Task: a link that keeps a robot's scrubbing head level while it rises and sinks. Two work together, one 28 mm above the other. Datum: the rear pivot axis, which runs across the machine.
- The front pivot lies 70 mm ahead.
- At both axes a seat has its outer faces 89.6 apart, with a 6 mm shoulder pin, 6 long, on each. The seats stay upright and reach 11 mm ahead of and behind their axes.
- Plain bushes turn on the pins: 8 outside, barrel 3 long, with a flange 12 x 1 toward the seat and 0.6 of side play.
- The link swings from 3 degrees up to 21 degrees down.
- The base plate is 23 mm above the upper link's rear axis.
- Left and right must move as one.
- If the head catches on a sill, a link carries up to 1,140 N along its length.
- Damp surroundings, 4,000 a year.

To move both sides as one, the link is a U: two arms joined by a web, cut and bent from 3 mm DC01 steel and zinc-plated.

The arms stand 92.8 mm apart inside, which is the seat's width plus flange and play on each side. They are 18 mm wide with round ends. At the 8 mm bush hole (18 - 8) × 3 = 30 mm² remain, and half of 1,140 N gives 19 MPa.

The web is 34 mm long, in the middle between the pivots, so it stays clear of both seats: by 7 mm when level, but by only 0.4 mm from the front seat at 21 degrees down. That is too little for bent sheet: an error of 0.2 mm in the web's front edge and half a degree more swing would use up nearly all of it. The front edge, drawn 18 mm behind the front bush holes, must therefore be cut back by 2 mm, which leaves 2.3 mm at 21 degrees down. The web lies 12 to 15 mm above the axes. That leaves 4 mm to the arms of the link above when both are level and 2 mm at 21 degrees down, and at least 5 mm from the upper link to the base plate.

The bush holes are reamed after bending, so that left and right lie on one axis.

The part in CadQuery (millimetres):

```python
"""Lift link. Two arms and a web; the origin is on the rear pivot."""

import cadquery as cq

SIDES = (1, -1)
BRACKET_T = 3
LINK_L = 70
LINK_SEAT = 44.8
LINK_HALF = 9
LINK_BORE = 8
LINK_FLANGE = 1
LINK_PLAY = 0.6
LINK_INSIDE = LINK_SEAT + LINK_PLAY + LINK_FLANGE
FAR = 300

t, h = BRACKET_T, LINK_HALF
x = LINK_INSIDE + t / 2

# A strip of sheet with square bends, inner radius t
link = (
    cq.Workplane("XZ")
    .workplane(offset=18)
    .moveTo(-x - t / 2, 0)
    .vLineTo(h)
    .tangentArcPoint((2 * t, 2 * t))
    .hLineTo(x - 1.5 * t)
    .tangentArcPoint((2 * t, -2 * t))
    .vLineTo(0)
    .hLineTo(x - t / 2)
    .vLineTo(h)
    .tangentArcPoint((-t, t))
    .hLineTo(-x + 1.5 * t)
    .tangentArcPoint((-t, -t))
    .vLineTo(0)
    .close()
    .extrude(LINK_L - 2 * 18)
)

for s in SIDES:
    arm = (
        cq.Workplane("YZ")
        .workplane(offset=s * x - t / 2)
        .center(-LINK_L / 2, 0)
        .slot2D(LINK_L + 2 * h, 2 * h)
        .extrude(t)
    )
    link = link.union(arm)

bores = (
    cq.Workplane("YZ")
    .pushPoints([(0, 0), (-LINK_L, 0)])
    .circle(LINK_BORE / 2)
    .extrude(FAR, both=True)
)
link = link.cut(bores)

result = link
```
